A robot's right drive wheel hangs on this arm, which swings 2 degrees down from level to follow the floor; 200 a year, near wet tiles. Sizes run outward from the robot's middle, rearward from the axle and up from the floor: a 10 mm pin lies at 100 rearward, 100 up, in flanged bushes 12 mm outside between cheeks 57.8 apart, centred 172.5 out. The gearhead's face stands 145 out, with a 34 mm pilot, 2 high, on the axle line (62.5 up) and four M5 on a 94 circle centred 15 higher; opposite it a bearing housing has a 34 mm pilot, 1.5 high, and four M5 on a 52 circle. The tyre, 125 across, spans 184 to 216 out; a 20 mm spring round a 10 mm bolt presses down at 167 out, 68 forward, over a stop at 122 up; a 15 mm buffer inside the spring touches the arm at level and keeps it from rising further. The wheel may bear 530 N.

One 4 mm steel sheet, laser cut and bent to a U, gives two ears for the pin and a plate for the motor without welding. Zinc keeps off rust.

Gearhead and housing share one 34.2 mm hole from opposite faces. Their pilots, 2 and 1.5 mm, fit into the 4 mm plate, so both are centred on the same edge. The housing's screws are countersunk, as the gearhead covers their heads.

The outer ear starts 68 mm behind the axle, clear of the tyre. The top runs 128 to 132 mm up, inboard of the tyre, and continues forward as a tongue 26 mm wide, slotted for the bolt.

With 530 N at the wheel the tongue takes 530 × 100 / 168 = 315 N. It overhangs 24 mm: 7,560 N mm / 69 mm³ = 109 MPa, against 235.

The part in build123d (millimetres):

```python
"""Right swing arm."""

import math
from functools import cache
from build123d import *

WHEEL_D = 125
AXLE_Z = WHEEL_D / 2
SWING_T = 4
SWING_BEND = 5
SWING_X = (145, 200)
SWING_TOP_Z = 132
HOUSING_X = SWING_X[0] + SWING_T
PIVOT = (100, 100)
PIVOT_EAR = 14
BUSH = (12, 7, 18, 1)
GEAR_OFFSET = 15
GEAR_CIRCLE = 94
GEAR_PILOT = (34, 2)
HOUSING_CIRCLE = 52
SPRING_AT = (167, -68)
TONGUE, TONGUE_SLOT = (155, 181, -84), (14, 11)  # the arm's top runs on under the spring: x from, x to, y of its end
SWING_PLATE, SWING_LUG_Y = (44, 34), 68  # half length and lower edge of the motor plate; front edge of the outer lug, behind the tyre
CLEARANCE = {3: 3.4, 4: 4.5, 5: 5.5, 6: 6.6, 8: 9}
COUNTERSINK = 11.2


def corners(x, y):
    return [(a * x, b * y) for b in (-1, 1) for a in (-1, 1)]


def bore(plane, points, d, depth):
    """Round holes from a plane into the part that is being built, against the plane's z."""
    add([plane * Pos(*point) * Solid.make_cylinder(d / 2, depth, Plane.XY.offset(-depth)) for point in points], mode=Mode.SUBTRACT)


def bent(points, thickness, radius):
    """The section of a bent sheet: points run along its outside, turning left by right angles."""
    points = [Vector(p) for p in points]
    ways = [(b - a).normalized() for a, b in zip(points, points[1:])]
    inward, outer = [Vector(-way.Y, way.X) for way in ways], radius + thickness
    centres = [p + (a + b) * outer for p, a, b in zip(points[1:], inward, inward[1:])]
    with BuildSketch(mode=Mode.PRIVATE) as section:
        with BuildLine():
            for r in (outer, radius):
                last = points[0] + inward[0] * (outer - r)
                for centre, a, b in zip(centres, inward, inward[1:]):
                    Line(last, centre - a * r)
                    last = centre - b * r
                    ThreePointArc(centre - a * r, centre - (a + b).normalized() * r, last)
                Line(last, points[-1] + inward[-1] * (outer - r))
            for end in (0, -1):
                Line(points[end], points[end] + inward[end] * thickness)
        make_face()
    return section.sketch


def rounded(points):
    """A face through corners (u, v, radius)."""
    with BuildSketch(mode=Mode.PRIVATE) as face:
        with BuildLine():
            Polyline(*[p[:2] for p in points], close=True)
        make_face()
        for u, v, radius in points:
            if radius:
                fillet(face.vertices().sort_by_distance((u, v, 0))[0], radius)
    return face.sketch


def along_x(sketch, x0, x1):
    """The prism of an outline in y, z."""
    return Solid.extrude(Plane.YZ.offset(x0) * sketch.face(), (x1 - x0, 0, 0))


def along_y(sketch, y0, y1):
    """The prism of an outline in x, z."""
    return Solid.extrude(Plane.XZ.offset(-y0) * sketch.face(), (0, y1 - y0, 0))


def gear_bolts():
    """y, z of the gearhead's four screws."""
    half = GEAR_CIRCLE / 2 * math.sqrt(0.5)
    return [(y, AXLE_Z + GEAR_OFFSET + z) for y, z in corners(half, half)]


def housing_bolts():
    half = HOUSING_CIRCLE / 2 * math.sqrt(0.5)
    return corners(half, half)


@cache
def make_left_swing_arm():
    (inner, outer), top, (half, foot) = SWING_X, SWING_TOP_Z, SWING_PLATE
    rear, ear, middle = PIVOT[0] + PIVOT_EAR, PIVOT[1] - PIVOT_EAR, sum(SWING_X) / 2
    plate = rounded([(rear, top + 1, 0), (rear, ear, PIVOT_EAR), (half, ear, 8), (half, foot, 6), (-half, foot, 6), (-half, top + 1, 0)])
    lug = rounded([(rear, top + 1, 0), (rear, ear, PIVOT_EAR), (SWING_LUG_Y, ear, 8), (SWING_LUG_Y, top + 1, 0)])
    with BuildPart() as part:
        add(along_y(bent([(outer, ear), (outer, top), (inner, top), (inner, foot)], SWING_T, SWING_BEND), -half, rear))
        add(along_x(plate, inner - 1, middle) + along_x(lug, middle, outer + 1), mode=Mode.INTERSECT)
        with BuildSketch(Plane.XY.offset(top)):  # the tongue, which spring and buffer press on
            add(rounded([(TONGUE[0], SWING_LUG_Y, 0), (TONGUE[0], TONGUE[2], 10), (TONGUE[1], TONGUE[2], 10), (TONGUE[1], SWING_LUG_Y, 0)]))
            with Locations(SPRING_AT):
                SlotOverall(*TONGUE_SLOT, rotation=90, mode=Mode.SUBTRACT)
        extrude(amount=-SWING_T)
        face = Plane.YZ.offset(HOUSING_X)
        bore(Plane.YZ.offset(outer), [PIVOT], BUSH[0], outer - inner)  # H7, for the bushes
        bore(face, [(0, AXLE_Z)], GEAR_PILOT[0] + 0.2, SWING_T)
        bore(face, gear_bolts(), CLEARANCE[5], SWING_T)
        with Locations(*[Plane((inner, y, AXLE_Z + z), z_dir=(-1, 0, 0)) for y, z in housing_bolts()]):
            CounterSinkHole(CLEARANCE[5] / 2, COUNTERSINK / 2, SWING_T, 90)
    return part.part


result = mirror(make_left_swing_arm(), Plane.YZ)
```
